Needed: 2,000 stiffeners a year, two for each circuit breaker. An oil buffer stops the opening mechanism and pushes down on the frame's floor with about 10 kN, 10,000 times in its life. The floor is 4 mm mild steel and spans 141 mm between two welded walls.

Measure from the buffer's axis. The walls stand 46 mm to its left and 95 mm to its right. The floor strip under it reaches 40 mm forward and 25 mm back, and has a 9 mm hole on the axis. The buffer is 32 mm in diameter. One stiffener goes in front of it, one behind. Levers sweep by 60 mm above the floor. At the front position both walls have openings that begin about 13 mm above the floor, so don't count on a rigid hold there. The frame is powder coated after welding.

As a beam resting on both walls, the floor sees 10 kN x 46 x 95/141 = 310 N m. Alone, its 56 mm of net width at 4 mm thickness has a section modulus of only 149 mm³, which means about 2,080 MPa. It would fold.

Two upright flat bars, 30 x 4 mm, welded along the floor turn the strip into a channel. Its modulus at the bars' top edges is about 2,230 mm³, so the stress falls to 139 MPa, even with the ends free to turn. S235 carries that.

Each bar is 141 mm long and fills the gap between the walls, so its ends can be welded where there is wall. They stand 21 mm from the buffer's axis, which leaves 3 mm beside it. At 30 mm high they stay well below the levers. The blank is a plain rectangle cut by laser from the frame's own 4 mm sheet.

The part in CadQuery (millimetres):

```python
"""Buffer rib.

x = 0 is the breaker's middle, and the buffer's axis stands at x = -140. y = 0 is the bar's own middle,
which goes 21 in front of or behind that axis. The floor's top is z = 57.
"""

import cadquery as cq

FRAME_T = 4
FRAME_BOTTOM = 53
FLOOR_Z = FRAME_BOTTOM + FRAME_T
INNER_X, OUTER_X = 41, 186  # the two walls' faces toward the breaker's middle; both walls stand at negative x
INNER_BACK = INNER_X + FRAME_T
BUFFER_RIB_H = 30

result = (
    cq.Workplane("XY", origin=(-OUTER_X, 0, FLOOR_Z))
    .box(OUTER_X - INNER_BACK, FRAME_T, BUFFER_RIB_H, centered=(False, True, False))
)
```
